The bevel pinion of a tool holder should be assembled and preloaded on the bench, then go into the housing as one unit. Design the unit's body. Depths count from the housing's joint face.
- Housing bore: 45 mm, 18 mm deep.
- Two 7203 B bearings, 40 mm outside and 12 mm wide, back to back, from 17 mm inside to 8.5 mm outside. A 1.5 mm shim parts their inner rings.
- A shim of about 0.5 mm must set the mesh, and be changed without dismantling the unit.
- A 48 mm spur gear on the pinion's shaft starts 9 mm outside.
- Room outside: 49 mm wide, with square corners (radius 5.5 mm) on the side away from the input shaft; open towards that shaft.
- Grease enters through the bore's wall 8 mm inside, 45 degrees anticlockwise from the input shaft's direction as seen from outside, and must reach the pinion.
- Thrust: 1,650 N out of the housing, 800 N in.
- 300 yearly.

Both bearings have to share an axis with the housing bore, so one sleeve holds them. It is turned from 42CrMo4, milled to its flange shape, and ground on the outside and in both seats.

A rib 1.5 mm wide stands between the seats, matching the inner shim. The bearings are back to back, so thrust in either direction ends on this rib and no end caps are needed. At its root, 1,650 N / (π x 40 x 1.5 mm) is about 9 MPa.

The 44.99 mm sleeve slides into the bore. A 4 mm flange rests on the mesh shim, held by three M4 screws on a 56 mm circle. Their 7 mm heads clear the 48 mm gear by 0.5 mm, so the unit comes out with its gear on. Two of the ears lie in the room's square corners, the third points to the input shaft.

A flute 1.2 mm deep leads grease along the sleeve to the pinion. It leaves 1.3 mm of the 2.5 mm wall.

CAD program (OpenSCAD, mm):

```openscad
// Pinion cartridge. z runs along the pinion's axis, out of the housing; the joint face lies at z = -21 (JOINT).
// The input shaft lies towards -y.

$fn = 192;

eps = 0.01;
BREAK = 0.5;  // chamfer of outer edges
PRESS = 0.01;  // the seats are this much smaller than the bearings
SLIP = 0.02;  // the sleeve is half of this smaller than the housing bore
JOINT = -21;
SPINDLE_Y = -70;
PINION_BACK = 32;
PINION_SHIM = 0.5;
PINION_BEARING = [40, 12, 7.1, 10];  // 7203 B; a spacer as wide as the cartridge's rib preloads the pair
PINION_SEAT_D = PINION_BEARING[0] - PRESS;
CARTRIDGE_D = 45;
CARTRIDGE_FLANGE_D = 48;
RIB_D = 34;
RIB_W = 1.5;
EAR_CIRCLE = 56;
EAR_D = 8;
EAR_T = 4;
EAR_FILLET = 5;
EAR_ANGLES = [45, 135, 270];
EAR_Y = JOINT + PINION_SHIM + EAR_T;
EARS = [for (a = EAR_ANGLES) EAR_CIRCLE / 2 * [cos(a), sin(a)]];
PINION_BACK_Y = SPINDLE_Y + PINION_BACK;
RIB_Y = PINION_BACK_Y + PINION_BEARING[1];
CARTRIDGE_END_Y = RIB_Y + RIB_W + PINION_BEARING[1];
FLUTE_D = 6;
FLUTE_DEPTH = 1.2;
FLUTE_ANGLE = -45;
FLUTE_L = 11.5;
FLUTE_R = (CARTRIDGE_D + FLUTE_D) / 2 - FLUTE_DEPTH;

M4_CLEAR = [4.5, 8];

// Outlines as [radius, z], from the back to the end, with their chamfers
CARTRIDGE_OUTSIDE = [
    [(CARTRIDGE_D - SLIP / 2) / 2 - BREAK, PINION_BACK_Y],
    [(CARTRIDGE_D - SLIP / 2) / 2, PINION_BACK_Y + BREAK],
    [(CARTRIDGE_D - SLIP / 2) / 2, EAR_Y - EAR_T],
    [(EAR_CIRCLE + EAR_D + 1) / 2, EAR_Y - EAR_T],
    [(EAR_CIRCLE + EAR_D + 1) / 2, EAR_Y],
    [(CARTRIDGE_D + 1) / 2, EAR_Y],
    [(CARTRIDGE_D + 1) / 2, CARTRIDGE_END_Y - BREAK],
    [(CARTRIDGE_D + 1) / 2 - BREAK, CARTRIDGE_END_Y]
];
CARTRIDGE_INSIDE = [
    [PINION_SEAT_D / 2 + BREAK, PINION_BACK_Y],
    [PINION_SEAT_D / 2, PINION_BACK_Y + BREAK],
    [PINION_SEAT_D / 2, RIB_Y],
    [RIB_D / 2, RIB_Y],
    [RIB_D / 2, RIB_Y + RIB_W],
    [PINION_SEAT_D / 2, RIB_Y + RIB_W],
    [PINION_SEAT_D / 2, CARTRIDGE_END_Y - BREAK],
    [PINION_SEAT_D / 2 + BREAK, CARTRIDGE_END_Y]
];

// Half section to revolve about z. Both outlines run the same way.
module half_section(outside, inside) {
    polygon(concat(outside, [for (i = [len(inside) - 1 : -1 : 0]) inside[i]]));
}

// Sketch of the three-eared flange and of its shim.
module cartridge_flange() {
    difference() {
        offset(r = -EAR_FILLET) offset(delta = EAR_FILLET) union() {
            circle(d = CARTRIDGE_FLANGE_D);
            for (p = EARS)
                hull() {
                    translate(p / 2) circle(d = EAR_D);
                    translate(p) circle(d = EAR_D);
                }
        }
        for (p = EARS)
            translate(p) circle(d = M4_CLEAR[0]);
    }
}

module cartridge() {
    difference() {
        intersection() {
            rotate_extrude() half_section(CARTRIDGE_OUTSIDE, CARTRIDGE_INSIDE);
            translate([0, 0, PINION_BACK_Y - 1])
                linear_extrude(CARTRIDGE_END_Y - PINION_BACK_Y + 2) cartridge_flange();
        }
        rotate([0, 0, FLUTE_ANGLE])
            translate([FLUTE_R, 0, PINION_BACK_Y - eps])
                cylinder(d = FLUTE_D, h = FLUTE_L + eps);
    }
}

cartridge();
```
